A palm-sized toy robot has a torso in two halves that meet on an upright plane across its width; this is the rear half, and 100,000 are needed a year. Heights are from the middle of the torso's underside, on the joint plane: the front half brings 1.2 mm pins, 1.6 mm long, at 4.3 and 10.8 mm, and the legs bring two 2.6 mm pegs, 2.2 mm tall, at x ±3.4 mm. The arms, 4 mm wide and round at the top, swing 80° forward and back on 3.6 mm pivots at 9.8 mm, each ending in a 4.4 mm head that starts 1.3 mm inside the torso's flank at x ±7.4 mm. The head sits at 18.4 mm and turns all the way round on the torso, through a 3.92 mm hole with gripping flats in its 1.15 mm floor; a child sets arms and head by hand, and they must stay there.

All pivots and pegs lie on the joint plane, so each half needs only half holes, drawn straight out of the mould. The half is injection moulded in ABS, which bonds to the front half and the legs. The chest is 3.6 mm deep with 1.1 mm walls, and the shoulders are 4.1 mm deep.

The arm holes are 0.12 mm over the pivots, with flats that bite 0.09 mm and hold the arm by friction. How well they hold is to be tested. The pivot heads sit 0.2 mm behind the 1.1 mm wall at the joint plane, but the bevel round the floor of the chest's hollow stops their rims after 0.06 mm. That is all the play an arm has outward, and it cannot pull out. A hollow under each round shoulder lets the arm swing, and its ends stop it at 80°.

On top is half a neck with half a 3.8 mm peg. The peg runs 1.4 mm through the head's floor and ends in a 4.8 mm flange that keeps the head on. Two 3.3 mm bosses take the pins of the front half.

The model, in build123d:

```python
"""Torso back. The joint plane is z = 0 and the underside is at y = 43.2, so a height above the underside is y less 43.2."""

import math
from functools import cache
from build123d import *

DRAFT = 1
CRUSH, RIB_GAP = 0.09, 0.12  # crush ribs bite this much, and the bore between them is this much over
HIP_Z = 43.2
HIP_PEG_X = 3.4
HIP_PEG_D = 2.6
TORSO_X, TORSO_D, TORSO_TOP, NECK_D, NECK_Z = 7.4, 7.2, 58.2, 6, 61.6
CHEST_BEVEL, WAIST_BEVEL, NECK_R = 0.6, 0.3, 0.7
SHOULDER_X, SHOULDER_Z, SHOULDER_R, SHOULDER_L = 7.2, 56.6, 3.3, 8.2
PIVOT_Z = 53
ARM_R = 2
ARM_SWING = 80
PIVOT_D = 3.6
NECK_PEG_D = 3.8
NECK_HEAD_D = 4.8
HEAD_WALL = 1.15
TORSO_WALL = 1.1
NECK_TOP = NECK_Z + HEAD_WALL + 1.25
PIN_D, PIN_H, DOWEL_BOSS_D = 1.2, 1.6, 3.3
TORSO_PINS = [(0, 47.5), (0, 54)]


def tan(degrees):
    return math.tan(math.radians(degrees))


def polar(r, degrees):
    return r * math.cos(math.radians(degrees)), r * math.sin(math.radians(degrees))


def turned(profile, arc=360, start=0):
    """A profile of (radius, z) turned about z."""
    with BuildPart() as body:
        with BuildSketch(Plane.XZ.rotated((0, 0, start))):
            with BuildLine():
                Polyline(*profile, close=True)
            make_face()
        revolve(axis=Axis.Z, revolution_arc=arc)
    return body.part


def post(d, z0, z1, draft=DRAFT):
    """A round post or core pin, d across at z0, that narrows toward z1."""
    return turned([(0, z0), (d / 2, z0), (d / 2 - abs(z1 - z0) * tan(draft), z1), (0, z1)])


def rib(x0, x1, y0, y1, z0, z1, draft=DRAFT):
    """A block that has these sizes at z0 and narrows toward z1."""
    lean, (x0, x1), (y0, y1) = abs(z1 - z0) * tan(draft), sorted((x0, x1)), sorted((y0, y1))
    with BuildPart() as body:
        ConvexPolyhedron([(x, y, z) for z, less in ((z0, 0), (z1, lean)) for x in (x0 + less, x1 - less) for y in (y0 + less, y1 - less)])
    return body.part


def across(profile, plane, length, both=True):
    """A profile drawn on a plane and run along its normal."""
    with BuildPart() as body:
        with BuildSketch(plane):
            with BuildLine():
                Polyline(*profile, close=True)
            make_face()
        extrude(amount=length, dir=plane.z_dir, both=both)
    return body.part


def crush_ribs(d, z0, z1, bite=CRUSH, angles=(45, 135, 225, 315), lead=0.4):
    """Flats in a bore, with a lead-in at z0, that bite on a pin d across."""
    r = (d - bite) / 2
    flat = across([(r + 0.2, z0), (r + 0.2, z1), (r, z1), (r, z0 + math.copysign(lead, z1 - z0))], Plane.XZ, d / 4)
    return [Rot(0, 0, a) * flat for a in angles]


def friction_bore(d, z0, z1):
    with BuildPart() as bore:
        add(post(d + RIB_GAP, z0, z1, 0))
        add(crush_ribs(d, z0 - 1, z1), mode=Mode.SUBTRACT)
    return bore.part


def paired(shape, plane=Plane.YZ):
    return [shape, shape.mirror(plane)]


def dowels(places, depth, male):
    """Bosses that stand on the inside of a half and reach the joint, with pins or holes"""
    with BuildPart() as bosses:
        for x, y in places:
            add(Pos(x, y) * post(DOWEL_BOSS_D - 1.2 * male, depth, 0))
            if male:
                add(Pos(x, y) * post(PIN_D, 0, -PIN_H, 2))
            else:
                add(Pos(x, y) * post(PIN_D + 0.06, 0, depth - 0.1, 0.6), mode=Mode.SUBTRACT)
    return bosses.part


def arm_relief():
    """The hollow under a shoulder in which the arm swings; its ends stop the arm."""
    r = ARM_R + 0.15
    rim = polar(r, ARM_SWING)
    with BuildPart() as relief:
        with BuildSketch(Plane((TORSO_X, PIVOT_Z, 0), x_dir=(0, 0, 1), z_dir=(-1, 0, 0))):
            with BuildLine():
                end = Vector(*rim) + Vector(*polar(4, ARM_SWING - 90))
                ThreePointArc((-rim[0], rim[1]), (0, r), rim)
                Polyline(rim, end, (end.X, -5), (-rim[0], -5), (-rim[0], rim[1]))
            make_face()
        extrude(amount=5, dir=(1, 0, 0))
    return relief.part


def torso_room():
    with BuildPart() as room:
        with BuildSketch(), Locations((0, (HIP_Z + TORSO_TOP) / 2)):
            RectangleRounded(2 * (TORSO_X - TORSO_WALL), TORSO_TOP - HIP_Z - 2 * TORSO_WALL, 0.5)
        extrude(amount=TORSO_D / 2 - TORSO_WALL, taper=DRAFT)
        chamfer(room.edges().group_by(Axis.Z)[-1], 0.4)
        add(paired(Pos(SHOULDER_X, SHOULDER_Z + 0.8) * post(2.4, 0, SHOULDER_L / 2 - 1.5, 3)))
    return room.part


def torso_half(male):
    """Lies on its joint face: x across, y up, z outward."""
    upright = Rot(-90, 0, 0)
    with BuildPart() as shoulder:
        with BuildSketch(Plane.XZ):
            with BuildLine():
                face = SHOULDER_L / 2
                Polyline((0, face - 0.1), (0, 0), (SHOULDER_R, 0))
                ThreePointArc((SHOULDER_R, 0), (SHOULDER_R - 0.2, face / 2), (SHOULDER_R - 0.7, face - 0.2))
                Polyline((SHOULDER_R - 0.7, face - 0.2), (SHOULDER_R - 0.9, face), (1.9, face), (1.7, face - 0.4))
                Polyline((1.7, face - 0.4), (1, face - 0.1), (0, face - 0.1))
            make_face()
        revolve(axis=Axis.Z)
    with BuildPart() as neck:
        add(turned([(0, TORSO_TOP - CHEST_BEVEL), (NECK_D / 2, TORSO_TOP - CHEST_BEVEL), (NECK_D / 2, NECK_Z), (0, NECK_Z)], 180, 180))
        fillet(neck.edges().filter_by(GeomType.CIRCLE).sort_by(Axis.Z)[-1], NECK_R)
    with BuildPart() as half:
        add(rib(-TORSO_X, TORSO_X, HIP_Z, TORSO_TOP, 0, TORSO_D / 2, 0.6))
        fillet(half.edges().group_by(Axis.Z)[-1].filter_by(Axis.Y), 1.6)
        chamfer(half.faces().sort_by(Axis.Y)[0].edges().filter_by(lambda e: e.center().Z > 0.1), WAIST_BEVEL)
        split(bisect_by=Plane((0, TORSO_TOP - CHEST_BEVEL, TORSO_D / 2), z_dir=(0, 1, 1)), keep=Keep.BOTTOM)
        add(paired(Pos(SHOULDER_X, SHOULDER_Z) * shoulder.part))
        add(upright * neck.part)
        peg_end = NECK_TOP - 1
        add(upright * turned([(0, NECK_Z), (NECK_PEG_D / 2, NECK_Z), (NECK_PEG_D / 2, peg_end), (NECK_HEAD_D / 2, peg_end), (NECK_HEAD_D / 2, NECK_TOP), (0, NECK_TOP)], 180, 180))
        add(torso_room(), mode=Mode.SUBTRACT)
        add(paired(arm_relief()), mode=Mode.SUBTRACT)
        add(torso_seats(), mode=Mode.SUBTRACT)
        add(dowels(TORSO_PINS, TORSO_D / 2 - TORSO_WALL + 0.1, male))
    return half.part


def torso_seats():
    """Half holes for the arms' pivots and the hip's pegs, and the core of the neck"""
    upright = Rot(-90, 0, 0)
    return [Pos(0, PIVOT_Z) * Rot(0, 90, 0) * friction_bore(PIVOT_D, -TORSO_X - 0.5, TORSO_X + 0.5), *paired(Pos(HIP_PEG_X, 0) * upright * post(HIP_PEG_D + 0.06, HIP_Z, HIP_Z + 2, 0)), upright * post(NECK_D - 2.4, TORSO_TOP - 2, NECK_Z - 1.1, 0)]


@cache
def make_torso_back():
    return torso_half(False)


result = make_torso_back()
```
